Two gaps on an actuator's screw need filling, both 5 mm long and both on its 8 mm journal. One piece should serve in both.

The first gap lies between a gear's flat face and a 608 bearing. The bearing's inner ring measures 12.5 mm outside; its outer ring starts at 13.1 mm and must not be touched. The second lies between the screw's shoulder, 10.5 mm across, and the 15.8 mm washer of a thrust bearing. At the end of the stroke the drive nut passes over this one with a pocket that narrows to 13.1 mm.

Each carries 2000 N along the screw, and 3500 N if the motor stalls. They turn with the screw, in grease. With two in each actuator, that makes 60,000 a year.

A plain ring with square ends does both jobs, and at 60,000 a year it is pressed and sintered in steel, with no cutting.

The outside is 12.4 mm. That covers nearly all of the 608's inner ring, stays 0.35 mm per side clear of its outer ring, and passes inside the nut's pocket with 0.35 mm per side. It is also wider than the screw's 10.5 mm shoulder, so it spreads the push over more of the thrust washer.

The bore is 8.1 mm, an easy slide on the journal. The section is π/4 x (12.4² − 8.1²) = 69 mm², so 3500 N gives 51 MPa, and 100 MPa on the 35 mm² where the screw's shoulder bears. Both ends are alike and it fits either way round.

CAD program (FreeCAD, mm):

```python
"""Spacer."""

import FreeCAD as App
import Part
from FreeCAD import Vector

SPACER_D, SPACER_BORE, SPACER_L = 12.4, 8.1, 5

spacer = Part.makeCylinder(SPACER_D / 2, SPACER_L)
spacer = spacer.cut(Part.makeCylinder(SPACER_BORE / 2, SPACER_L))

result = spacer
Part.show(result)
```
